Design an ear for a panda-headed tunnel robot: one piece that serves left and right, 40 a year.

It sits on a thin-walled head, a body of revolution about an upright axis. Skin radius: 131 mm at 34 above the head's centre, 101 at 81, 66 at 106 and 30 at 119. The ear's axis meets the skin at radius 106.5, 75 above centre, points 85° round from the front and rises 39° from level.

There the cheek has a round seat, 14.4 mm across and 1.5 below the skin. Behind it lie 4.5 mm of material with a 4.5 mm hole, reached from inside the head before it is closed. No fastener may show outside.

People will lean on the ear: take 100 N sideways at 40 mm from the skin. It is wet and dusty, -10 to 45 °C.

An ear should read as a ball growing out of the head, so its foot must match a curved skin all round. Powder-printed PA12 gives that fit without a tool; it is polished and painted black.

The dome has a 40 mm radius and a 2.5 mm wall. It flares to 96 mm across at the foot, which is cut to the head's own surface with a 0.2 mm gap. The wide foot also takes the push. The ear rocks until its edge meets the skin, and the fastener then sees about 100 × 40 / 48 = 83 N.

A 14 mm boss runs down from the dome into the cheek's seat and centres the ear. Its end has a 5 mm hole, 10 deep, for an M4 insert, so one screw from inside holds it. The open base lets loose powder out. The head is round about its axis, so the same cut fits both sides.

The part in FreeCAD (millimetres):

```python
"""Ear. Its origin is where its axis meets the head's skin, and z points outward along that axis; the head's own sizes count from the head's centre."""

import math
import FreeCAD as App
import Part
from FreeCAD import Vector


def sin(degrees):
    return math.sin(math.radians(degrees))


def cos(degrees):
    return math.cos(math.radians(degrees))


X, Y, Z = Vector(1, 0, 0), Vector(0, 1, 0), Vector(0, 0, 1)
INSERT_HOLE = 5
HEAD = [(5, -111), (41, -110), (74, -105), (99, -95), (118, -80), (132.5, -54), (138.5, -10), (131, 34), (101, 81), (66, 106), (30, 119), (3, 121.8)]  # radius, height
EAR_AT, EAR_RISE, EAR_TURN, EAR_R, EAR_SKIRT, EAR_WALL = (106.5, 75), 39, 85, 40, 48, 2.5
EAR_SEAT = 1.5


def spline(points, first, last):
    """A curve through the points, with its directions at both ends."""
    curve = Part.BSplineCurve()
    curve.interpolate(Points=points, InitialTangent=first, FinalTangent=last)
    return curve


def polar(r, angle):
    """A point in the XZ plane, its angle measured from x towards z."""
    return Vector(r * cos(angle), 0, r * sin(angle))


def head_profile(depth):
    """Half the section of what lies depth under the head's skin."""
    guide = spline([Vector(r, 0, h) for r, h in HEAD], X, -X)
    length = guide.length()
    spots = []
    for k in range(31):
        u = guide.parameterAtDistance(length * k / 30, guide.FirstParameter)
        spots.append(guide.value(u) + guide.tangent(u)[0].cross(Y) * depth)
    skin = spline(spots, X, -X).toShape()
    rest = Part.makePolygon([spots[-1], Vector(0, 0, spots[-1].z), Vector(0, 0, spots[0].z), spots[0]])
    return Part.Face(Part.Wire([skin] + rest.Edges))


def head_body(depth=0, start=-90, sweep=180):
    """The head's body, or as much of it as the sweep takes; by default its left half."""
    return head_profile(depth).rotated(Vector(), Z, start).revolve(Vector(), Z, sweep)


def head_place(at, turn, rise):
    """A place on the head's skin that faces out: turn is measured from the front, rise from level."""
    return App.Placement(Vector(), App.Rotation(Z, turn)) * App.Placement(Vector(0, -at[0], at[1]), App.Rotation(X, 90 - rise))


EAR = head_place(EAR_AT, EAR_TURN, EAR_RISE)


def make_ear():
    room_r = EAR_R - EAR_WALL
    dome = Part.Arc(polar(EAR_R, 90), polar(EAR_R, 46), polar(EAR_R, 2)).toShape()
    skirt = spline(
        [polar(EAR_R, 2), Vector(EAR_R + 2.5, 0, -3), Vector(EAR_SKIRT, 0, -5.5)],
        Vector(sin(2), 0, -cos(2)),
        Vector(1, 0, -0.4),
    ).toShape()
    rim = Part.makePolygon([
        Vector(EAR_SKIRT, 0, -5.5),
        Vector(EAR_SKIRT, 0, -16),
        Vector(room_r, 0, -16),
        polar(room_r, 0),
    ])
    room = Part.Arc(polar(room_r, 0), polar(room_r, 45), polar(room_r, 90)).toShape()
    top = Part.LineSegment(polar(room_r, 90), polar(EAR_R, 90)).toShape()
    profile = Part.Face(Part.Wire([dome, skirt] + rim.Edges + [room, top]))
    ear = profile.revolve(Vector(), Z, 360)
    ear = ear.cut(head_body(-0.2).transformed(EAR.inverse().toMatrix()))
    # boss for the inside screw
    seat = Vector(0, 0, -EAR_SEAT)
    ear = ear.fuse(Part.makeCylinder(7, EAR_R, seat)).removeSplitter()
    return ear.cut(Part.makeCylinder(INSERT_HOLE / 2, 10, seat))


result = make_ear()
Part.show(result)
```
